Each pole of a 12 kV breaker stands in a cast epoxy trough. Two screws that hold its live copper clamp have their heads in a pocket under the trough, facing an earthed steel rail. This part covers the heads. The datum is the plane of the washers on which they bear.

- Heads: M8 socket cap screws, 13 mm across and 8 mm high, 19 mm apart.
- Pocket: an oblong with round ends, 19 mm wide and 38 mm long, open downward, its mouth 25 mm below the datum.
- Earthed rail: 62 mm below the datum.
- 75 kV impulse between heads and rail, in SF6 at atmospheric pressure.
- Pushed in by hand from below once the screws are tight. It must stay there through 10,000 switching jolts.
- The clamp carries 630 A and warms the heads.
- 3,600 a year.

Bare screw heads have edges at which a discharge towards the rail could start. A soft plug encloses them and holds itself in, with no further metal near the live parts. Silicone insulates, bears the heat of the clamp and keeps its spring, and moulding gives the whole shape at once.

The plug is 19.6 mm wide and 38.6 mm long, 0.6 mm over the pocket, so it is squeezed all round. That grips the resin and closes the gap along which a discharge could creep. Two blind holes of 12.6 mm are 0.4 mm tight on the heads and hold the plug a second time.

The holes are 8 mm deep, the height of a head, and 4 mm of rubber lies beneath them, which makes 12 mm in all. The plug then ends 13 mm inside the pocket's mouth, so the pocket's wall lengthens the path to the rail further.

A 1 mm chamfer on the inner end leads it into the pocket.

The model, in CadQuery:

```python
"""Pocket plug. It covers two live screw heads under the trough, which face the earthed floor rail.

z = 0 is the plane of the washers, and z points down, toward the rail.
"""

import cadquery as cq

SIDES = (-1, 1)
FOOT_SCREW_YS = (-14, 5)
FOOT_SCREW_PITCH = FOOT_SCREW_YS[1] - FOOT_SCREW_YS[0]
SHELF_POCKET = 19
POCKET_PLUG, POCKET_PLUG_FLOOR, POCKET_GRIP, HEAD_GRIP = 12, 4, 0.6, 0.4
CAP_HEADS = {4: (7, 3), 5: (8.5, 4), 8: (13, 6), 10: (16, 8)}

wide = SHELF_POCKET + POCKET_GRIP
bores = (
    cq.Workplane("XY")
    .pushPoints([(s * FOOT_SCREW_PITCH / 2, 0) for s in SIDES])
    .circle((CAP_HEADS[8][0] - HEAD_GRIP) / 2)
    .extrude(POCKET_PLUG - POCKET_PLUG_FLOOR)
)
result = (
    cq.Workplane("XY")
    .slot2D(FOOT_SCREW_PITCH + wide, wide)
    .extrude(POCKET_PLUG)
    .faces(">Z").edges().fillet(1.5)
    .faces("<Z").edges().chamfer(1)
    .cut(bores)
)
```
